This part joins a robot's forearm to the reducer that rolls it. Distances run along the roll axis from the forearm's joint face toward the elbow; angles start from the horizontal.

- Forearm, at 0: spigot Ø110 × 8; ten M5 screws at radius 69, five each at the top and bottom, 9° apart; a 6 mm dowel at radius 65, 0°.
- A motor's tail and cable clips reach to 52 mm: within Ø106 up to 35 mm, and within Ø89 beyond.
- Elbow housing: its face is at 43.
- Shaft seal 120 × 150: 43 to 55. Ball bearing 120 × 150: 55 to 71.
- Reducer output: Ø110, face at 65, sixteen M5 threads on Ø100.
- A plastic cable tube, Ø33 with a collar Ø52 × 3, lies against that face.
- A zeroing key, 8 wide, enters at 0° to radius 71.5.
- Peak torque 395 N m; about 2 kN m of bending in a crash.
- Dusty; -20 to 80 °C; 200 a year.

Everything here is round about one axis, so the drum is turned from 6061-T6, light enough for the end of an arm.

A 10 mm web, from 55 to 65, bolts to the reducer. In front of it a Ø110 bore takes the forearm's spigot and leaves room for the motor's tail. Behind it a 6 mm lip centres on the reducer's output.

The lip and the bore share a Ø120 journal for seal and bearing, which leaves a 5 mm ring. In a crash it sees 2 kN m / 50 cm³ = 40 MPa. The bearing slides on with 0.04 mm of play and is set in retaining compound, so it runs true with the reducer's own. The drum is painted outside; how its aluminium journal wears under the seal's lip is to be tested.

The front is Ø149, thick enough for the M5 threads at radius 69. It ends at 42, 1 mm short of the housing.

The model, in FreeCAD:

```python
"""Roll drum. X runs along the roll axis toward the elbow, with the forearm's joint face at X = 361; angles run from Y toward Z.

Levels below zero count from X = 610.
"""

import math
import FreeCAD as App
import Part
from FreeCAD import Vector

FOREARM_LENGTH = 610
PLAY = 0.04  # off a spigot's diameter
LEAD = 0.5  # lead-in chamfer
PITCH = {3: 0.5, 4: 0.7, 5: 0.8, 6: 1, 8: 1.25, 10: 1.5, 12: 1.75}
TAP_DRILL = {3: 2.5, 4: 3.3, 5: 4.2, 6: 5, 8: 6.8, 10: 8.5, 12: 10.2}
CLEARANCE = {3: 3.4, 4: 4.5, 5: 5.5, 6: 6.6, 8: 9, 10: 11, 12: 13.5}
DOWEL_D, DOWEL_SUNK = 6, 10  # ISO 2338
ZERO_NOTCH = 8
DRILL_POINT = 140


def polar(radius, angle):
    return radius * math.cos(math.radians(angle)), radius * math.sin(math.radians(angle))


def ring(circle, count, start=0):
    return [polar(circle / 2, start + 360 * k / count) for k in range(count)]


def broken(section):
    """The corners (diameter, level) of a turned section, with the chamfer that a third number asks for."""
    points = []
    for before, here, after in zip(section[-1:] + section, section, section[1:] + section[:1]):
        at = Vector(here[0] / 2, here[1], 0)
        ends = [at]
        if len(here) > 2:
            ends = [at + (Vector(p[0] / 2, p[1], 0) - at).normalize() * here[2] for p in (before, after)]
        points += [(2 * p.x, p.y) for p in ends]
    return points


def revolved(section, at=(0, 0)):
    points = [Vector(level, at[0] + d / 2, at[1]) for d, level in broken(section)]
    outline = Part.makePolygon(points + points[:1])
    return Part.Face(outline).revolve(Vector(0, at[0], at[1]), Vector(1, 0, 0), 360)


def holes(up, level, points, d, depth, kind="drill", over=0):
    """Holes at points: drilled, reamed or tapped (d is the thread), in a face that looks toward up, 1 or -1 along X.

    Metal may stand above the level by over.
    """
    # Diameter and full depth of the drilled hole
    pilot, deep = d, depth
    if kind == "tap":
        pilot, deep = TAP_DRILL[d], depth + 2 * PITCH[d]
    elif kind == "ream":
        pilot, deep = d - 0.2, depth + 2
    point = pilot / 2 / math.tan(math.radians(DRILL_POINT / 2))
    section = [(0, over), (d, over), (d, -depth)]
    if pilot != d:
        section += [(pilot, -depth), (pilot, -deep)]
    section.append((0, -deep - point))
    section = [(diameter, level + up * z) for diameter, z in section]
    return [revolved(section, p) for p in points]


J4_REDUCER_FACE, J4_REDUCER_OUTPUT = -184, 110  # hollow strain wave, size 32
J4_BEARING = (120, 150, 16)
DRUM_SEAL = (120, 150, 12)
NOSE_FACE = -206
NECK_END = 345
ROLL_D, ROLL_FACE, ROLL_END, ROLL_BORE, ROLL_FLOOR = 149, 361, 403, 110, 416
LINER_D = 33
LINER_COLLAR = 52
SCREW_M, SCREW_LENGTH = 5, 20
J4_BEARING_FACE = NOSE_FACE + DRUM_SEAL[2]
J4_BEARING_FLOOR = J4_BEARING_FACE + J4_BEARING[2]

ROLL_SEAT = J4_REDUCER_FACE + FOREARM_LENGTH
ROLL_JOURNAL, ROLL_JOURNAL_END = J4_BEARING[0] - PLAY, J4_BEARING_FLOOR + FOREARM_LENGTH

drum = revolved([(LINER_D, ROLL_FLOOR, LEAD), (ROLL_BORE, ROLL_FLOOR), (ROLL_BORE, ROLL_FACE, LEAD), (ROLL_D, ROLL_FACE, LEAD),
                 (ROLL_D, ROLL_END, 1), (ROLL_JOURNAL, ROLL_END), (ROLL_JOURNAL, ROLL_JOURNAL_END, 1.5),
                 (J4_REDUCER_OUTPUT + PLAY, ROLL_JOURNAL_END, LEAD), (J4_REDUCER_OUTPUT + PLAY, ROLL_SEAT),
                 (LINER_COLLAR + 1, ROLL_SEAT), (LINER_COLLAR + 1, ROLL_SEAT - 3), (LINER_D, ROLL_SEAT - 3, LEAD)])

# Roll drum screws
grip = ROLL_FACE - NECK_END - 5.5
roll_screws = holes(-1, ROLL_FACE, [polar(69, side + 9 * k) for side in (90, 270) for k in range(-2, 3)],
                    SCREW_M, math.ceil(SCREW_LENGTH - grip + 1.5 * PITCH[SCREW_M]), "tap")

# Drum dowel
drum_dowel = holes(-1, ROLL_FACE, [(65, 0)], DOWEL_D, DOWEL_SUNK, "ream")

# J4 output screws
output_screws = holes(1, ROLL_SEAT, ring(100, 16), CLEARANCE[SCREW_M], ROLL_SEAT - ROLL_FLOOR + 0.5, over=0.5)

# Zero notch, open outward from the radius of its floor
half = ZERO_NOTCH / 2
floor = ROLL_D / 2 - 3
zero_notch = Part.makeCylinder(half, 6, Vector(ROLL_END - 6, floor + half, 0), Vector(1, 0, 0))

result = drum.cut(roll_screws + drum_dowel + output_screws + [zero_notch])
Part.show(result)
```
